Needed: a cover for the outer face of a sweeper's drive wheel. It is the widest rigid point of the machine, so it is what scrapes along walls and racking.

- The wheel's rim has a flat outer face, 112 mm across.
- Three M3 threads, 7 mm deep, lie in that face on a radius of 51.5 mm, 120° apart.
- It turns with the wheel, at up to 137 rpm.
- It must come off with a hand tool from outside.
- Dust and occasional damp.
- 600 a year; a small single-cavity tool is acceptable.

Six hundred a year justify a small single-cavity mould, and ABS takes scrapes without denting. The cap is an open shell with 2.5 mm walls. It parts at the underside of its flange and has no undercuts, so the tool needs no slides.

The flange matches the 112 mm rim and carries three 3.4 mm holes for the M3 screws. The dome starts at 92 mm across, which leaves the screw heads about 1.8 mm from its root fillet. It steps in as a cone to a flat crown 25 mm out, and that form is stiffer than a flat disc when it rubs a wall.

The upright wall leans 0.4 mm over 13 mm, and the flange's edge has 1° of draft, for release. Two shallow ring grooves decorate the crown. The deeper one leaves 1.8 mm of wall.

The model, in FreeCAD:

```python
"""Wheel cap."""

import math
import FreeCAD as App
import Part
from FreeCAD import Vector

CLEAR = {3: 3.4, 4: 4.5, 5: 5.5, 6: 6.6, 8: 8.4}  # clearance holes
RIM_D = 112
CAP_H = 25
CAP_D = 92
CAP_T = 2.5
CAP_SCREW_R = 51.5
CAP_RINGS = ((7.8, 11.2, 0.7), (17.5, 19, 0.4))  # grooves in its crown: inner and outer radius, depth


def tan(degrees):
    return math.tan(math.radians(degrees))


def polar(radius, degrees, z=0):
    return Vector(radius * math.cos(math.radians(degrees)), radius * math.sin(math.radians(degrees)), z)


def half_section(*points):
    """Outline (radius, z) of a turned piece."""
    corners = [Vector(r, 0, z) for r, z in points]
    return Part.Face(Part.makePolygon(corners + corners[:1]))


def turned(section):
    return section.revolve(Vector(0, 0, 0), Vector(0, 0, 1), 360)


def circles(shape):
    return [e for e in shape.Edges if isinstance(e.Curve, Part.Circle)]


CAP_SCREWS = [polar(CAP_SCREW_R, a) for a in (60, 180, 300)]


def cap_body(inset):
    step, crown = 13, 31
    lean = inset * tan(30)
    body = turned(half_section((0, 0), (CAP_D / 2 - inset, 0), (CAP_D / 2 - inset - 0.4, step - lean), (crown - inset / 3, CAP_H - inset), (0, CAP_H - inset)))
    return body.makeFillet(1.2, [e for e in circles(body) if e.CenterOfMass.z > 1])


part = Part.makeCone(RIM_D / 2, RIM_D / 2 - CAP_T * tan(1), CAP_T)
part = part.fuse(cap_body(0)).removeSplitter()
foot = min([e for e in circles(part) if abs(e.CenterOfMass.z - CAP_T) < 0.01], key=lambda e: e.Curve.Radius)
part = part.makeFillet(1, [foot])
part = part.cut(cap_body(CAP_T))
for inner, outer, deep in CAP_RINGS:
    part = part.cut(turned(half_section((inner, CAP_H), (inner + deep, CAP_H - deep), (outer - deep, CAP_H - deep), (outer, CAP_H))))
for p in CAP_SCREWS:
    part = part.cut(Part.makeCylinder(CLEAR[3] / 2, CAP_T, p))

result = part.removeSplitter()
Part.show(result)
```
